A rectangular radiator frame must not rack when the truck's chassis twists, and this diagonal stops it on one face. Its two 6.4 mm rivets are 1,085 mm apart, on a line 49 degrees from level. Taking the upper rivet and the outer face of the frame's flanges as datum, the upper end lies behind a 2 mm flange and the lower end lies on the outer face of the opposite one. Air must pass freely between them. There are 10 mm of room in front of the flanges and 15 mm behind their outer face. Behind the upper flange, the inner face of the frame's web stands 14 mm to the side of the rivet, and the bend between them has an inner radius of 2 mm. The load is 0.57 kN, pull or push, in rain and road salt. Two a radiator make 40,000 a year.

A long strut that is also pushed needs stiffness in every direction, and a slim one shades little of the core. A 12 x 1.5 tube of S235 steel does both. Over 1,085 mm it buckles at π² x 210,000 x 696/1,085² = 1.2 kN, about twice the load. The flat ends lower this by about a tenth and the step in the upper one adds bending, so a load test must confirm it.

Both ends are pressed flat over 100 mm, to 3 thick and 18 wide, so that a rivet can clamp them on a flange. The upper flat is stepped 4.5 mm toward the core at its root. This brings it behind its flange while the tube runs almost parallel to the frame.

The rivet holes are 6.7, since the powder coat closes them to about 6.6. The tube reaches 10 mm past the upper rivet and 16 past the lower. Two 3 mm holes on the core's side let water out of the hollow part.

The model, in FreeCAD:

```python
"""Brace. One tube, pressed flat at both ends and joggled at the upper one; x counts from the upper rivet, and the core lies toward -z.
z = 0 is the axis of the round tube, 1 mm outside the flanges' outer face at the upper rivet and 1.5 mm at the lower."""

import math
import FreeCAD as App
import Part
from FreeCAD import Vector

CORE_H = 855
CORE_Z = 80  # the lower header above the floor
BRACE_D, BRACE_WALL, BRACE_FLAT = 12, 1.5, 100
UPPER_TIP, LOWER_TIP = 10, 16  # from each rivet to the tube's end
JOGGLE = BRACE_D / 2 - BRACE_WALL  # the upper flat steps behind the flange at its root, not halfway: the bender presses only plane flats
WEEP_D, WEEP_IN = 3, 25  # two holes toward the core drain the tube
RIVET_HOLE = 6.7  # the powder coat closes it to the rivet's 6.5 to 6.6
CORE_TOP = CORE_Z + CORE_H
FLAT_T, FLAT_W = 2 * BRACE_WALL, math.pi * (BRACE_D - BRACE_WALL) / 2 + BRACE_WALL
RIVETS = [(-370, CORE_TOP - 20), (336, CORE_Z + 11)]
BRACE_SPAN = math.dist(*RIVETS)
WEEPS = (BRACE_FLAT - UPPER_TIP + WEEP_IN, BRACE_SPAN + LOWER_TIP - BRACE_FLAT - WEEP_IN)


def across(x, h):
    """A plane about a point at height h, which looks toward +x."""
    return App.Placement(Vector(x, 0, h), App.Rotation(Vector(1, 1, 1), 120))


def flat(root):
    """The section of the pressed tube, with round edges."""
    r = FLAT_T / 2
    a = FLAT_W / 2 - r
    p1, p2 = Vector(-a, -r, 0), Vector(a, -r, 0)
    p3, p4 = Vector(a, r, 0), Vector(-a, r, 0)
    wire = Part.Wire([
        Part.LineSegment(p1, p2).toShape(),
        Part.Arc(p2, Vector(a + r, 0, 0), p3).toShape(),
        Part.LineSegment(p3, p4).toShape(),
        Part.Arc(p4, Vector(-a - r, 0, 0), p1).toShape(),
    ])
    wire.Placement = root
    return wire


start, end, blend = -UPPER_TIP, BRACE_SPAN + LOWER_TIP, 1.2 * BRACE_D
tube_start = Vector(start + BRACE_FLAT + blend, 0, 0)
tube_length = end - start - 2 * (BRACE_FLAT + blend)
brace = Part.makeCylinder(BRACE_D / 2, tube_length, tube_start, Vector(1, 0, 0)).cut(
    Part.makeCylinder(BRACE_D / 2 - BRACE_WALL, tube_length, tube_start, Vector(1, 0, 0))
)
for tip, way, z in ((start, 1, -JOGGLE), (end, -1, 0)):
    x = tip + way * BRACE_FLAT
    section = flat(across(x, z))
    pressed = Part.Face(section).extrude(Vector(-way * BRACE_FLAT, 0, 0))
    circle = Part.Wire([Part.makeCircle(BRACE_D / 2)])
    circle.Placement = across(x + way * blend, 0)
    transition = Part.makeLoft([section, circle], True, False)
    brace = brace.fuse(pressed).fuse(transition)

rivet_holes = [
    Part.makeCylinder(RIVET_HOLE / 2, 2 * BRACE_D, Vector(x, 0, -BRACE_D))
    for x in (0, BRACE_SPAN)
]
weep_holes = [
    Part.makeCylinder(WEEP_D / 2, BRACE_D / 2, Vector(x, 0, -BRACE_D * 3 / 4))
    for x in WEEPS
]

result = brace.cut(rivet_holes + weep_holes)
Part.show(result)
```
